Before clamping, a technician must set a plastic blank across its support so that 2 mm of stock stands outside the finished edge. The supports rise from a flat plate, their flanks 0.5 mm inside the finished outline, and the blank's underside lies 25.5 mm above the plate; on the longest waisted support the broad ends begin 143.5 mm apart, and the narrowest gap between supports is 23 mm. When not in use, the tool lies in a pocket of that plate, 169 x 36 and 3 deep with 4.5 mm corner radii; one goes with each machine, 60 a year.

The tool turns a 2.5 mm offset into something a hand can feel: 2 mm of stock plus the 0.5 mm by which the support stands back. It is an aluminium flat bar, 160 x 35 x 10, with one rebate.

Stood on edge, its lower 24 mm rests against the support's flank. Above that the rebate steps back 2.5 mm, and the blank is pushed against it. The step begins 1.5 mm under the blank, so it never catches the edge.

At 160 long it spans the widest waist and bears on about 8 mm of each broad end, so it cannot tip into the hollow as long as it is held within 8 mm of the support's middle. Ten millimetres of thickness passes the 23 mm gap. Face and rebate are milled in one set-up, since only their offset matters. In the pocket it has 0.5 mm at each side and 4.5 mm at each end, which keeps its square corners off the radii.

The model, in FreeCAD:

```python
"""Setting gauge. Stood on edge against a support, its rebate sets the blank's edge 2 outside the specimen's; then it goes back into its pocket. Drawn lying flat, as in the pocket: when it stands, y points up and its foot is at y = -17.5."""

import FreeCAD as App
import Part
from FreeCAD import Vector


def span(size, middle=0):
    return middle - size / 2, middle + size / 2


GAUGE = (160, 35, 10)
GAUGE_STEP = (24, 2.5)


def block(x, y, z):
    return Part.makeBox(x[1] - x[0], y[1] - y[0], z[1] - z[0], Vector(x[0], y[0], z[0]))


GAUGE_REBATE = (span(GAUGE[0]), (GAUGE_STEP[0] - GAUGE[1] / 2, GAUGE[1] / 2), (GAUGE[2] - GAUGE_STEP[1], GAUGE[2]))

gauge = block(span(GAUGE[0]), span(GAUGE[1]), (0, GAUGE[2]))
gauge = gauge.cut(block(*GAUGE_REBATE))

result = gauge
Part.show(result)
```
